- A robotic mower's outer shell floats on its chassis lid and gives way by 8 mm in a collision. Four of these join the two.
- Lid: 3 mm thick at each mount, with a slot 15 mm long. The two left slots are 7.4 mm wide, the two right ones 8.6 mm.
- Below the lid: a pocket 14.4 mm wide along the slot.
- Shell: a 10.5 mm boss stands on the lid over each slot and takes a 4.2 mm screw with an 8 mm head from below.
- The shell must slide with the screw fully tight, and stop at both slot ends.
- If someone lifts the mower by its shell, each point holds about 25 N.
- Rain and dust, no grease; 80,000 a year.

The screw has to clamp something other than the lid, so the barrel is 3.25 mm long in a 3 mm wall. The shell's boss and the flange then hold the lid with 0.25 mm of play, however hard the screw is driven.

The barrel's 7 mm diameter leaves exactly 8 mm of travel in a 15 mm slot. In the left slots it has 0.2 mm on each side and guides; in the right ones it has 0.8 mm, but the flange meets the pocket's wall after 0.7 mm, so 0.7 mm each way takes up errors between shell and lid.

A 13 mm flange, 2 mm thick, carries the lift. It overlaps even the wide slots by 2.2 mm on each side and clears the pocket by 0.7 mm. The 4.5 mm bore passes the screw, whose head bears on the flange.

Acetal slides dry on the lid. The piece is injection moulded, parted at the flange, and a 0.4 mm chamfer leads it into the slot.

CAD program (CadQuery, mm):

```python
"""Slide bush."""

import cadquery as cq

SLIDE_BUSH = (7, 3.25, 13, 2)

d, length, flange, t = SLIDE_BUSH

result = (
    cq.Workplane("XZ")
    .polyline([
        (2.25, -t),
        (flange / 2, -t),
        (flange / 2, 0),
        (d / 2, 0),
        (d / 2, length - 0.4),
        (d / 2 - 0.4, length),
        (2.25, length),
    ])
    .close()
    .revolve(360, (0, 0, 0), (0, 1, 0))
)
```
